Under each rotor of a spraying drone, liquid enters a round cap 20 mm off the axis and must fall evenly round the hub of a disc that spins below at 16,000 rpm; this part closes the cap and leads the liquid there. Measured down from the cap's inner shoulder, the cap offers a groove of 50 mm diameter and 1.4 mm height with a 0.4 mm bead beneath it. The disc's hub is 8 mm across and starts at 1.1 mm, its ribs start at 7.4 mm radius with their tops at 3.9 mm, and its face lies at 5.5 mm. Flow is up to 1.5 litres a minute of pesticide mix through a pipe of 4 mm bore. It must come out by hand for cleaning, and 12,000 are made a year.

Acetal resists the liquid, slides easily over the cap's lugs and is springy enough to click past one of them many times, so the part needs no screw. It is a flat ring, 50 mm across and 1.4 mm thick to fill the cap's groove, moulded in one piece and parted on its upper face.

The central mouth is 10.8 mm. Round the 8 mm hub that leaves a gap of about 1.4 mm and an area of some 41 mm², over three times the pipe's 12.6 mm², so it doesn't throttle the flow. At 1.5 litres a minute the liquid passes at about 0.6 m/s.

A short lip carries the mouth down to 3.6 mm below the shoulder. It ends 0.3 mm above the rib tops and 1 mm inside their inner ends, and releases the liquid beside the hub. The ribs then pick it up from the middle outward.

A sixth of a turn locks or frees the dish. If the bead held a plain dish all round, a straight pull would have to stretch the cap by 0.8 mm in diameter, which takes several hundred newtons, and fingers would find only a smooth lip 2.2 mm high that tapers away from the dish. So the dish hangs on three lugs, and three notches in its rim, 10 mm long and 0.5 mm deep, pass them. The cap's shoulder, 0.7 mm wide, still covers the notches from above. Two ribs on the underside, 10 mm long and 1.5 mm high, are there to turn it by, and stay 1 mm above the disc's.

The cap's designer is asked to cut the bead down to three evenly spaced lugs 8 mm long, and to keep the bore between them no smaller than 50 mm; the dish fits only a cap made so. Its rim is toleranced 0 to 0.2 mm under size, so that it turns without binding.

The spinning disc drags air and spray round with it, anticlockwise seen from above, which could turn the dish on to its notches and drop it onto the disc. So its underside has, near the rim, a stop 1 mm high that meets a lug once the dish has turned that sixth the way the disc spins, and a pip that clicks past the lug's other end and keeps the dish from turning back. The pip is 0.3 mm high, because the lug's upper face slopes away and meets only 0.2 mm of it. How firmly it clicks must be tried on the first mouldings. Turned the wrong way from its notches, the dish stops after a tenth of a turn without a click, and the drag can still turn it back and drop it. So the drone's manual must say to turn it clockwise, seen from below, until it clicks.

The model, in CadQuery:

```python
"""Feed dish. It locks into the feed cap with a sixth of a turn and leads the liquid inward, to fall in a ring round the disc's hub.

z points up along the disc's axis; the cap's inner shoulder lies at z = -118.4, on the dish's upper face.
"""

import cadquery as cq

FEED_CAP_END = -121
DISH_D = 50  # +0, -0.2: it turns in the cap
DISH_MOUTH = 10.8
DISH_Z = -118.4
DISH_T = 1.4
NOTCH_L, NOTCH_DEEP = 10, 0.5  # they pass the cap's three lugs, which are 8 long

# The dish is drawn locked, with the lugs at 60, 180 and 300 degrees; the disc spins toward larger angles.
# Bars under the dish: width at root and tip, height, radius of inner and outer end, angle
GRIPS = [(1, 0.9, 1.5, 12, 22, angle) for angle in (90, 270)]
STOP, PIP = (2, 1.9, 1, 23, 24.9, 168), (1.2, 0.6, 0.3, 24, 24.9, 191)  # to each side of the lug at 180


def bar(root, tip, tall, start, end, angle):
    """A bar on the dish's underside, along the radius at that angle."""
    under = DISH_Z - DISH_T
    return (
        cq.Workplane("YZ", origin=(start, 0, 0))
        .polyline([(-root / 2, under), (root / 2, under), (tip / 2, under - tall), (-tip / 2, under - tall)])
        .close()
        .extrude(end - start)
        .rotate((0, 0, 0), (0, 0, 1), angle)
    )


rim, mouth, low = DISH_D / 2, DISH_MOUTH / 2, DISH_Z - DISH_T
dish = (
    cq.Workplane("XZ")
    .polyline([(mouth + 0.1, DISH_Z), (rim, DISH_Z), (rim, low), (mouth + DISH_T, low), (mouth + 1, FEED_CAP_END - 1), (mouth, FEED_CAP_END - 1)])
    .close()
    .revolve(360, (0, 0), (0, 1))
    .edges("%CIRCLE")
    .filter(lambda e: abs(e.radius() - (mouth + DISH_T)) < 0.01)  # where the spout meets the underside
    .fillet(0.5)
)

# the notches follow the rim's curve, as the lugs do
below = cq.Workplane("XY", origin=(0, 0, low - 1))
notches = (
    below.polarArray(rim, 0, 360, 3)
    .rect(4, NOTCH_L)
    .extrude(DISH_T + 2)
    .cut(below.circle(rim - NOTCH_DEEP).extrude(DISH_T + 2))
)
dish = dish.cut(notches)

for size in (*GRIPS, STOP, PIP):
    dish = dish.union(bar(*size))

result = dish
```
